Under a drone's hopper the upper side of a 232 mm disc, 62 to 71 mm above the ground, throws granules outward at 16 m/s, and this part must turn them down so that they pass under the landing skids, which arch up beside the disc, 228 mm from its axis, to undersides 52 mm above the ground. It hangs from a flat floor 88 mm above the ground by four 3.5 x 13 mm tapping screws that come through 3 mm of floor, 94 mm from the axis at 0, 180, 236 and 304 degrees, and it also carries a gate plate, 3.5 mm thick and 158 mm across, that turns right under the floor; the gate has teeth out to 86 mm and a lug out to 98 mm that needs stops at the last two screws, and its outlets reach out to 63 mm. A 54 mm pinion drives the teeth, 109.5 mm from the axis at 90 degrees, and its screw's head hangs 5.4 mm below the floor. Fertiliser is abrasive and corrosive, and 20,000 are made a year.

I make one moulding do three jobs: deflector, gate bearing and gate stop. Glass-filled nylon resists fertiliser and stays stiff in a thin shell.

Outside the disc the shell curves down like a bell, to 366 mm across and 53 mm above the ground. It turns the granules about 25 to 30 degrees down, which brings most of them under the skids. The wall is about 2 mm.

Inside, a flat ring from 66 to 80 mm radius lies 84 mm up. With the floor at 88 it leaves a 4 mm slot for the 3.5 mm gate, so the gate is guided but not pinched. The ring's opening is 132 mm, clear of the outlets. Further out the shell drops 4.5 mm to let teeth and lug pass, and clears the head of the pinion's screw by 3 mm.

Four posts, 8 mm across, reach up to the floor. Their 2.8 mm holes take 10 mm of screw, and the two front posts stop the gate's lug. Coves of 1.2 mm strengthen their feet.

CAD program (build123d, mm):

```python
"""Spreader guard."""

import math
from collections import defaultdict
from build123d import *

COVE = 1.2
SPREADER_FLOOR = 88
SKIRT_D, SKIRT_RIM, SKIRT_TOP, SKIRT_SCREW_R, SKIRT_SCREW_ANGLES = 366, 53, 84, 94, (0, 180, 236, 304)
SKIRT_POST_D = 8
CUT = Mode.SUBTRACT


def slope(degrees):
    return math.tan(math.radians(degrees))


def polar(r, degrees):
    return r * math.cos(math.radians(degrees)), r * math.sin(math.radians(degrees))


def outline(points, r=0):
    with BuildSketch() as sketch:
        turning = sum(a[0] * b[1] - a[1] * b[0] for a, b in zip(points, [*points[1:], points[0]]))
        Polygon(*(points if turning > 0 else points[::-1]), align=None)
        if r:
            fillet(sketch.vertices(), r)
    return sketch.sketch


def turned(profile, place=Location(), mode=Mode.ADD):
    """Revolves (radius, z) points, or a sketch of them, about the z axis of a place."""
    with BuildPart() as feature:
        revolve(Plane.XZ * (outline(profile) if isinstance(profile, list) else profile), Axis.Z)
    add(place * feature.part, mode=mode)


def boss(d, z0, z1, spots=((0, 0),), draft=0, mode=Mode.ADD, place=Location()):
    """Round posts, or holes, d across at z0; with draft they narrow toward z1."""
    with BuildPart() as feature:
        turned([(0, z0), (d / 2, z0), (d / 2 - abs(z1 - z0) * slope(draft), z1), (0, z1)])
    add([place * Pos(x, y) * feature.part for x, y in spots], mode=mode)


def inside_corners(body):
    """The edges at which two faces meet in a hollow of 30 degrees or more."""
    sides = defaultdict(list)
    for face in body.faces():
        for edge in face.edges():
            sides[edge].append(face.normal_at(edge @ 0.5))
    return ShapeList(edge for edge, (a, *others) in sides.items() if others and a.cross(others[0]).dot(edge % 0.5) < -0.5)


SKIRT_SCREWS = [polar(SKIRT_SCREW_R, a) for a in SKIRT_SCREW_ANGLES]

r, top = SKIRT_D / 2, SKIRT_TOP
with BuildPart() as guard:
    with BuildSketch(Plane.XZ):
        with BuildLine():
            Polyline((124, top - 6.5), (85.3, top - 6.5), (79.3, top - 2), (66, top - 2), (66, top), (80, top), (86, top - 4.5), (124.5, top - 4.5))
            ThreePointArc((124.5, top - 4.5), (154.5, top - 14), (r - 0.2, SKIRT_RIM + 1.6))
            Polyline((r - 0.2, SKIRT_RIM + 1.6), (r, SKIRT_RIM), (r - 1.8, SKIRT_RIM))
            ThreePointArc((r - 1.8, SKIRT_RIM), (153.7, top - 15.8), (124, top - 6.5))
        make_face()
    revolve()
    boss(SKIRT_POST_D, top - 5, SPREADER_FLOOR, SKIRT_SCREWS, 1)
    fillet(inside_corners(guard.part), COVE)
    boss(2.8, SPREADER_FLOOR, top - 7, SKIRT_SCREWS, mode=CUT)

result = guard.part
```
